Needed: the upper shell of a wired handset for a table tennis robot, 10,000 a year. It frames keys and display and clamps the circuit board. Datum: the board's top face and the outline's middle.

- Rear shell: 62 x 160 mm, corner radius 8 mm, seam 3 mm below the datum. Its lip, 1.2 mm high, starts 1.05 mm inside the outline.
- Screws: 2.2 mm thread-forming, at x ±24, y -73 and 33, reaching 5.9 mm above the board.
- Rubber keys have skirts 6 mm high, which the shell must hold down, and caps that rise to 10 mm. Eight caps are 10.5 mm round, at x -16, 0, 16 and y 25, 8.5, -8; the middle of the last row is 12.5 mm.
- Four rockers, 12 x 19.5 mm, at x ±15.5, y -30 and -59.
- Display: visible area 47 x 36 mm at y 56, under a glued window 50 x 39 x 0.5 mm.

The skirts fix the underside of the face at 6 mm above the board. A 2 mm wall then puts the outside at 8 mm, and the caps stand 2 mm proud, easy to find without looking. ABS moulds these many openings cleanly and takes thread-forming screws.

Every key opening is 0.3 mm larger all round than its cap: enough to move freely, too little for the skirt to slip through. The display's opening is 47 x 36 mm, inside a recess 0.6 mm deep, so the 0.5 mm window lies just below the surface and its edge can't be picked at. A second recess, 0.3 mm deep, surrounds the keys.

Four 5 mm bosses reach down to the board and clamp it at the screws. Their pilot holes stop 1.3 mm below the outer face; the second recess reaches over them, and leaves a skin of 1 mm there. A rebate of 1.4 mm takes the rear shell's lip. The outer edge is rounded to 3 mm, and the sides taper by 2°.

The model, in build123d:

```python
"""Handset front, face up. z = 0 is the outer face of the rear shell; the brief's datum, the board's top face, lies at z = 12 (KEY_Z)."""

import math
from functools import cache
from build123d import *

THIN = 2
DRAFT = 0.6
PILOT = {2.2: 1.7, 2.9: 2.3, 3.5: 2.7}  # cored holes for thread-forming screws
BOARD_T = 1.6
HANDSET_W, HANDSET_L, HANDSET_H, HANDSET_R, HANDSET_SEAM = 62, 160, 20, 8, 9
KEYBOARD_Z = 10.4
LCD_W, LCD_H, LCD_Y = 47, 36, 56
PANEL_W, PANEL_Y, PANEL_DEPTH = 54, (-73, 35), 0.3
KEY_D = 10.5
RUN_KEY_D = 12.5
ROCKER_W = 12
ROCKER_L = 19.5
KEYS = [(x, y) for y in (25, 8.5, -8) for x in (-16, 0, 16)]
RUN_KEY = KEYS.pop(7)
ROCKERS = [(x, y) for y in (-30, -59) for x in (-15.5, 15.5)]
HANDSET_SCREWS = [(x, y) for x in (-24, 24) for y in (-73, 33)]


def sin(angle):
    return math.sin(math.radians(angle))


def tan(angle):
    return math.tan(math.radians(angle))


def upright(edges):
    face = Face(Wire(edges))
    return face if face.normal_at().Z > 0 else Face(Wire([edge.reversed() for edge in edges[::-1]]))


def outline(*corners):
    """A face through corners (x, y), or (x, y, radius) where one is rounded."""
    points, turns = [Vector(c[0], c[1]) for c in corners], []
    for k, (point, corner) in enumerate(zip(points, corners)):
        if len(corner) > 2 and corner[2]:
            back, on = (points[k - 1] - point).normalized(), (points[(k + 1) % len(points)] - point).normalized()
            half = back.get_angle(on) / 2
            reach, rise = corner[2] / tan(half), corner[2] / sin(half) - corner[2]
            turns.append([point + back * reach, point + (back + on).normalized() * rise, point + on * reach])
        else:
            turns.append([point])
    return joined(turns)


def joined(turns):
    """A face from points and three-point arcs, with straight lines between them."""
    edges = []
    for turn, following in zip(turns, turns[1:] + turns[:1]):
        if len(turn) == 3:
            edges.append(Edge.make_three_point_arc(*turn))
        if (Vector(turn[-1]) - Vector(following[0])).length > 1e-6:
            edges.append(Edge.make_line(turn[-1], following[0]))
    return upright(edges)


def oblong(x0, x1, y0, y1, radius=0):
    x0, x1, y0, y1 = *sorted((x0, x1)), *sorted((y0, y1))
    return outline((x0, y0, radius), (x1, y0, radius), (x1, y1, radius), (x0, y1, radius))


def centred(width, height, radius=0, at=(0, 0)):
    return oblong(at[0] - width / 2, at[0] + width / 2, at[1] - height / 2, at[1] + height / 2, radius)


def disc(diameter, at=(0, 0)):
    return Face(Wire.make_circle(diameter / 2, Plane((*at, 0))))


def prism(face, z0, z1, draft=0.0):
    """The face drawn from z0 to z1, narrowing by the draft."""
    height = abs(z1 - z0)
    solid = Solid.extrude_taper(face, (0, 0, height), draft) if draft else Solid.extrude(face, (0, 0, height))
    return Pos(0, 0, z0) * (solid if z1 > z0 else solid.mirror(Plane.XY))


def rod(diameter, start, end, draft=0.0):
    way = Vector(end) - Vector(start)
    plane = Plane(start, z_dir=way)
    if draft:
        return Solid.make_cone(diameter / 2, diameter / 2 - way.length * tan(draft), way.length, plane)
    return Solid.make_cylinder(diameter / 2, way.length, plane)


def pad(face, z0, z1, draft=DRAFT, on=Plane.XY):
    add(on * prism(face, z0, z1, draft))


def pocket(face, z0, z1, draft=DRAFT, on=Plane.XY):
    add(on * prism(face, z0, z1, draft), mode=Mode.SUBTRACT)


def bosses(diameter, places, z0, z1, draft=DRAFT):
    add([rod(diameter, (*at, z0), (*at, z1), draft) for at in places])


def holes(diameter, places, z0, z1, draft=0.0):
    add([rod(diameter, (*at, z0), (*at, z1), draft) for at in places], mode=Mode.SUBTRACT)


def cored(diameter, places, mouth, end):
    """Holes on tapered pins; they have their diameter 4 below the mouth."""
    holes(diameter + 8 * tan(DRAFT), places, mouth, end, DRAFT)


def cut(*solids):
    add(list(solids), mode=Mode.SUBTRACT)


KEY_Z = KEYBOARD_Z + BOARD_T
SEAM_LIP = 1.2


def handset_form(inward, end):
    with BuildPart() as form:
        pad(centred(HANDSET_W - 2 * inward, HANDSET_L - 2 * inward, HANDSET_R - inward), HANDSET_SEAM, end + math.copysign(inward, HANDSET_SEAM - end), 2)
        fillet(form.faces().sort_by(Axis.Z)[-1 if end else 0].edges(), 3 - inward)
    return form.part


def seam_lip(inward, height):
    """The inner half of the back's wall stands in a rebate of the front."""
    return prism(centred(HANDSET_W - 2 * inward, HANDSET_L - 2 * inward, HANDSET_R - inward), HANDSET_SEAM, HANDSET_SEAM + height, 5)


@cache
def make_handset_front():
    with BuildPart() as front:
        add(handset_form(0, HANDSET_H))
        cut(handset_form(THIN, HANDSET_H), seam_lip(0.9, SEAM_LIP + 0.2))
        bosses(5, HANDSET_SCREWS, HANDSET_H - 1, KEY_Z)
        cored(PILOT[2.2], HANDSET_SCREWS, KEY_Z, HANDSET_H - 1.3)
        pocket(centred(LCD_W + 3.4, LCD_H + 3.4, 3, (0, LCD_Y)), HANDSET_H, HANDSET_H - 0.6)
        pocket(oblong(-PANEL_W / 2, PANEL_W / 2, *PANEL_Y, 3), HANDSET_H, HANDSET_H - PANEL_DEPTH)
        openings = [centred(LCD_W, LCD_H, 2, (0, LCD_Y)), disc(RUN_KEY_D + 0.6, RUN_KEY), *(disc(KEY_D + 0.6, at) for at in KEYS), *(centred(ROCKER_W + 0.6, ROCKER_L + 0.6, 3.3, at) for at in ROCKERS)]
        cut(*(prism(face, HANDSET_H - THIN, HANDSET_H) for face in openings))
    return front.part


result = make_handset_front()
```
